This part closes a robotic mower's dry room and carries its controls. Measure x forward from the rear axle and z up from the tub's rim. The rim runs from x -56 to 336, 164 mm wide behind x 108 and 224 ahead. Its rubber lip, 5.4 high, must fold by 0.8; a 15 mm flange outside it takes fastenings.

At x 162 turns a height drum, 81 mm across and up to z 36; its 28 mm neck carries a 2 mm O-ring at z 38. A 60 × 94 key board, centred at x 72 with its top at z 62, carries a rubber mat with a 35 × 83 field and a lip 2.4 high. A stop flap, hinged on 4 mm trunnions at x 27, z 62, presses an M12 switch seated at x -22, z 53. Add an M12 vent. The cover leaves 75 mm over the keys, 10 in front. Rain; 30,000 a year.

The lid must press a soft lip evenly and hold controls at several heights, so I mould it in PP-GF30 with walls about 3 mm thick. Its underside lies 4.6 above the rim, which folds the lip by 0.8. Fifteen screws, no more than 92 mm apart and all outside the seal, limit how far it bows.

The low plate fits under the cover in front. Behind, it steps up into a hood, a dome over the drum, a console for the stop flap and a tower for the keys. Rounded inside corners join them.

The drum's O-ring enters a 31.3 mm seat through an 18 degree lead-in and is squeezed by 0.35. The key tower's roof leaves 1.6 over the board, which folds the mat's lip by 0.8, and the board's screws end in blind bosses, so they open no leak. The flap's trunnions drop into open notches that washers close. Ribs beside the switch stop the flap, so a blow doesn't land on the switch.

The model, in build123d:

```python
"""Lid. Here z is measured from the ground; the tub's rim lies at z = 160."""

import math
from build123d import *

WALL = 2.5
ROOT = 1.2
DRAFT = 0.6  # ribs, bosses and bores
SIDES = (-1, 1)  # right, left
SMALL, MEDIUM, LARGE = 2.9, 3.5, 4.2  # thread-forming screws
PILOT = {SMALL: 2.3, MEDIUM: 2.8, LARGE: 3.4}
CLEAR = {SMALL: 3.3, MEDIUM: 4.0, LARGE: 4.6}
BOSS = {SMALL: 6.2, MEDIUM: 7.4, LARGE: 8.6}
REACH = {SMALL: 10, MEDIUM: 13, LARGE: 13}  # depth of a pilot hole
KEY_BOARD, KEY_BOARD_X, KEY_BOARD_Z = (60, 94), 72, 220.4
KEY_BOARD_SCREWS = [(x, y) for x in (46, 98) for y in (0, 34)]
KEY_FIELD = (35, 83)
MAT_GAP = 1.6
PCB = 1.6
STOP_PIVOT, STOP_SWING, TRUNNION_D = (27, 222), 4, 4  # x and z of the hinge; the switch opens at 1.8 degrees
STOP_CHEEK_Y = 32.1
STOP_SCREW = (22, 36)
STOP_SEAT_Z = STOP_PIVOT[1] + TRUNNION_D / 2 + 0.2  # of the washers that close the bearings
STOP_REST_X = -33
CONSOLE_Z, CONSOLE_PLAN = 213, [(50, 46), (-40, 46, 6)]  # the part of the lid that carries flap and switch
STOP_SWITCH_X = -22
STOP_SPRING = (-11, 22)
RIM_Z = 160
TUB_REAR = -56
TUB_FRONT = 336
TUB_NARROW, TUB_WIDE, TUB_CORNER = 82, 112, 55
TUB_STEP, TUB_STEP_LEAN = 108, 16
TUB_WALL, TUB_DRAFT = 3, 1
TUB_ROOT = TUB_WALL / 2  # radius of their inside corners; the outside of a corner has one wall more
LID_Z, HOOD_Z, DOME_R, DOME_Z = 164.6, 188, 49, 202
LID_SCREWS = [(-66, 26), (-5, 92), (42, 92), (128, 122), (200, 122), (276, 122), (340, 83), (346, 0)]
LID_VENT = (250, -36)
KEY_ROOF_Z = KEY_BOARD_Z + PCB + MAT_GAP + TUB_WALL
CUTTER_X = 162
DRUM_TOP = 196
NECK_D = 28
KNOB_SEAT_D, KNOB_SEAL_Z, KNOB_GROOVE, LEAD_IN = NECK_D + 3.3, DRUM_TOP + 2, 2.5, 18


def tan(degrees):
    return math.tan(math.radians(degrees))


def paired(points):
    """Each point and its mirror image across y = 0."""
    return [(x, side * y) for x, y in points for side in (SIDES if y else (1,))]


def both(half):
    """A whole outline from its left half, which is listed from front to rear."""
    return [*half, *((p[0], -p[1], *p[2:]) for p in reversed(half) if p[1])]


def oblong(length, width, radius=0, x=0, y=0):
    return [(x + a * length / 2, y + b * width / 2, radius) for a, b in ((1, 1), (-1, 1), (-1, -1), (1, -1))]


def outline(corners, grow=0, z=0):
    """A closed wire through corners (x, y, radius), moved outward by grow."""
    flat = [Vector(p[0], p[1]) for p in corners]
    hand = math.copysign(1, sum(a.cross(b).Z for a, b in zip(flat, flat[1:] + flat[:1])))
    bends = []
    for k, corner in enumerate(corners):
        into, onward = (flat[k] - flat[k - 1]).normalized(), (flat[(k + 1) % len(flat)] - flat[k]).normalized()
        half = math.atan2(into.cross(onward).Z, into.dot(onward)) / 2 * hand
        out = (into + onward).normalized().cross(Vector(0, 0, hand))
        point, convex = flat[k] + out * (grow / math.cos(half)) + Vector(0, 0, z), math.copysign(1, half)
        if len(corner) > 2 and corner[2]:
            radius = max(corner[2] + convex * grow, 0.4)
            leg = radius * math.tan(abs(half))
            bends.append((point - into * leg, point - out * (convex * radius * (1 / math.cos(half) - 1)), point + onward * leg))
        else:
            bends.append((point,))
    edges = []
    for bend, following in zip(bends, bends[1:] + bends[:1]):
        edges += [Edge.make_three_point_arc(*bend)] if len(bend) > 1 else []
        edges += [Edge.make_line(bend[-1], following[0])] if (bend[-1] - following[0]).length > 1e-4 else []
    return Wire(edges)


def prism(corners, z0, z1, draft=0, grow=0):
    """The outline at z0, run to z1 with its sides leaning in by draft."""
    if not draft:
        return Solid.extrude(Face(outline(corners, grow, z0)), (0, 0, z1 - z0))
    return Solid.make_loft([outline(corners, grow, z0), outline(corners, grow - abs(z1 - z0) * tan(draft), z1)], ruled=True)


def across(corners, y0=-250, y1=250, grow=0):
    """A side profile (x, z) run from y0 to y1."""
    return Plane.XZ * prism(corners, -y0, -y1, grow=grow)


def turned(profile):
    """A profile (radius, z, corner radius) revolved about z."""
    return Solid.revolve(Plane.XZ * Face(outline(profile)), 360, Axis.Z)


def rod(d, z0, z1):
    return turned([(0, z0), (d / 2, z0), (d / 2, z1), (0, z1)])


def pin(d, root, tip, draft=DRAFT):
    """A boss or core pin that is d across at its tip and grows toward its root."""
    return turned([(0, root), (d / 2 + abs(tip - root) * tan(draft), root), (d / 2, tip), (0, tip)])


def rib(a, b, root, tip, thick=1.6):
    """A drafted rib from point a to point b, thick at its tip."""
    run = Vector(*b) - Vector(*a)
    return Pos((Vector(*a) + Vector(*b)) / 2) * Rot(Z=math.degrees(math.atan2(run.Y, run.X))) * prism(oblong(run.length, thick), tip, root, -DRAFT)


def cross(length, root, tip, thick=1.2):
    """Two crossed ribs."""
    return rib((-length / 2, 0), (length / 2, 0), root, tip, thick).fuse(rib((0, -length / 2), (0, length / 2), root, tip, thick))


def pilot(screw, mouth, way, depth=None):
    """The cored hole for a thread-forming screw that enters at z = mouth and runs up (1) or down (-1)."""
    return pin(PILOT[screw] - 0.15, mouth - way, mouth + way * (depth or REACH[screw]))


def cut(*shapes):
    add(shapes, mode=Mode.SUBTRACT)


def edges_at(shape, z, within=0.01):
    """The edges that lie level at this height."""
    return [edge for edge in shape.edges() if all(abs((edge @ t).Z - z) < within for t in (0, 0.5, 1))]


def rounded(solid, z, radius=ROOT):
    """The solid with its edges at this height rounded."""
    return solid.fillet(radius, edges_at(solid, z))


def blend(shape, radius=ROOT, longer=0):
    """Adds a wall, a rib or a boss, and rounds its root: all of it, or only its longer sides."""
    add(shape)
    fillet([edge for edge in edges(Select.NEW) if edge.length > longer], radius)


def screw_boss(screw, root, mouth):
    """Adds a boss with its pilot hole at each active location."""
    add(pin(BOSS[screw], root, mouth))
    cut(pilot(screw, mouth, 1 if root > mouth else -1))


def tub_plan(z=RIM_Z):
    step = TUB_STEP + (RIM_Z - z) * (tan(TUB_STEP_LEAN) - tan(TUB_DRAFT))
    return both([(TUB_FRONT, TUB_WIDE, TUB_CORNER), (step + 0.6, TUB_WIDE, 10), (step, TUB_NARROW, 6), (TUB_REAR, TUB_NARROW, 14)])


def blended(base, top, radius):
    """Two bodies as one, rounded where they meet."""
    with BuildPart() as body:
        add(base)
        blend(top, radius)
    return body.part


plan, hood = tub_plan(), both([(CUTTER_X, 72, 14), (TUB_REAR + 7, 75, 8)])
console, tower, (pivot_x, pivot_z) = both(CONSOLE_PLAN), oblong(*KEY_BOARD, 4, KEY_BOARD_X), STOP_PIVOT
inside, outside, deck = TUB_ROOT, TUB_ROOT + TUB_WALL, LID_Z + TUB_WALL
with BuildPart() as lid:
    add(rounded(prism(plan, RIM_Z, deck, 2, grow=5.3), deck, ROOT + WALL))
    dome = Pos(CUTTER_X, 0) * turned([(0, LID_Z + 1), (DOME_R + 1.5, LID_Z + 1), (DOME_R, DOME_Z, 5), (0, DOME_Z)])
    blend(blended(rounded(prism(hood, LID_Z + 1, HOOD_Z, 3), HOOD_Z, 4), dome, inside + 0.5), inside)
    blend(blended(rounded(prism(console, CONSOLE_Z, HOOD_Z - 1, -2), CONSOLE_Z, outside),
                  rounded(prism(tower, KEY_ROOF_Z, HOOD_Z - 1, -2, grow=TUB_WALL + 1.5), KEY_ROOF_Z, outside), inside + 0.5), inside)
    with Locations(paired(LID_SCREWS)):
        add(rod(13, RIM_Z, RIM_Z + WALL))
    with BuildPart(mode=Mode.SUBTRACT):
        add(rounded(prism(plan, RIM_Z - 1, LID_Z, 2, grow=2.8), LID_Z))
        dome = Pos(CUTTER_X, 0) * turned([(0, LID_Z - 1), (DOME_R - 1.5, LID_Z - 1), (DOME_R - TUB_WALL, DOME_Z - TUB_WALL, 2), (0, DOME_Z - TUB_WALL)])
        blend(blended(rounded(prism(hood, LID_Z - 1, HOOD_Z - TUB_WALL, 3, grow=-TUB_WALL + 0.1), HOOD_Z - TUB_WALL, inside), dome, outside + 0.5), outside)
        blend(blended(rounded(prism(console, CONSOLE_Z - TUB_WALL, HOOD_Z - 4, -2, grow=0.1 - TUB_WALL), CONSOLE_Z - TUB_WALL, inside),
                      rounded(prism(tower, KEY_ROOF_Z - TUB_WALL, HOOD_Z - 4, -2, grow=1.6), KEY_ROOF_Z - TUB_WALL, inside), outside + 0.5), outside)

    # collar with the seat of the drum's O-ring; the edges of its lead-in are rounded
    seat, mouth, roof = KNOB_SEAT_D / 2, DRUM_TOP + 0.6, KNOB_SEAL_Z + KNOB_GROOVE
    flare = seat + (KNOB_SEAL_Z + 0.2 - mouth) * tan(LEAD_IN)
    blend(Pos(CUTTER_X, 0) * pin(NECK_D + 8.4, DOME_Z - 1, mouth))
    with Locations((CUTTER_X, 0)):
        cut(rod(NECK_D + 0.6, DRUM_TOP, DOME_Z + 1),
            turned([(0, DRUM_TOP), (flare + 1, DRUM_TOP), (flare + 1, mouth), (flare, mouth, 0.3), (seat, KNOB_SEAL_Z + 0.2, 1), (seat, roof, 0.3), (0, roof)]))

    # key tower: window for the mat, and blind bosses on which the board lands
    cut(prism(oblong(*KEY_FIELD, 4, KEY_BOARD_X), KEY_ROOF_Z - 4, KEY_ROOF_Z + 1))
    with Locations(paired(KEY_BOARD_SCREWS)):
        add([pin(BOSS[SMALL], KEY_ROOF_Z - 1, KEY_BOARD_Z + PCB), pin(BOSS[SMALL], KEY_ROOF_Z - 1, KEY_BOARD_Z + PCB + 11)])
        cut(pilot(SMALL, KEY_BOARD_Z + PCB, 1, 9))

    # console: the stop flap's bearings, the ribs on which it lands, pegs for its springs, hole for its switch with the seat of an O-ring
    rest_z, bearing = pivot_z - (pivot_x - STOP_REST_X + 0.8) * tan(STOP_SWING), TRUNNION_D + 0.3
    for side in SIDES:
        add(rib((pivot_x - 7, side * STOP_CHEEK_Y), (pivot_x + 4.5, side * STOP_CHEEK_Y), CONSOLE_Z - 1, STOP_SEAT_Z, 2.8))
        add(rib((STOP_REST_X, side * 34), (STOP_REST_X, side * 43), CONSOLE_Z - 1, rest_z))
    with Locations(paired([STOP_SCREW])):
        screw_boss(SMALL, CONSOLE_Z - 1, STOP_SEAT_Z)
    notch = [(pivot_x + way * (bearing / 2 + lean), z, radius) for way, lean, z, radius in
             ((1, 0.1, pivot_z + 4, 0), (-1, 0.1, pivot_z + 4, 0), (-1, 0, pivot_z - TRUNNION_D / 2 - 0.1, 2), (1, 0, pivot_z - TRUNNION_D / 2 - 0.1, 2))]
    cut(across(notch, -44, 44))
    with Locations(paired([STOP_SPRING])):
        add(cross(7.2, CONSOLE_Z - 1, CONSOLE_Z + 5, 1.4))
    with Locations((STOP_SWITCH_X, 0)):
        cut(rod(12.2, CONSOLE_Z - 4, CONSOLE_Z + 1), rod(14.6, CONSOLE_Z - 0.8, CONSOLE_Z + 1))
    cut(Pos(*LID_VENT) * rod(12.2, LID_Z - 1, LID_Z + 4))
    with Locations(paired(LID_SCREWS)):
        cut(rod(CLEAR[MEDIUM], RIM_Z - 1, RIM_Z + 4))

result = lid.part
```
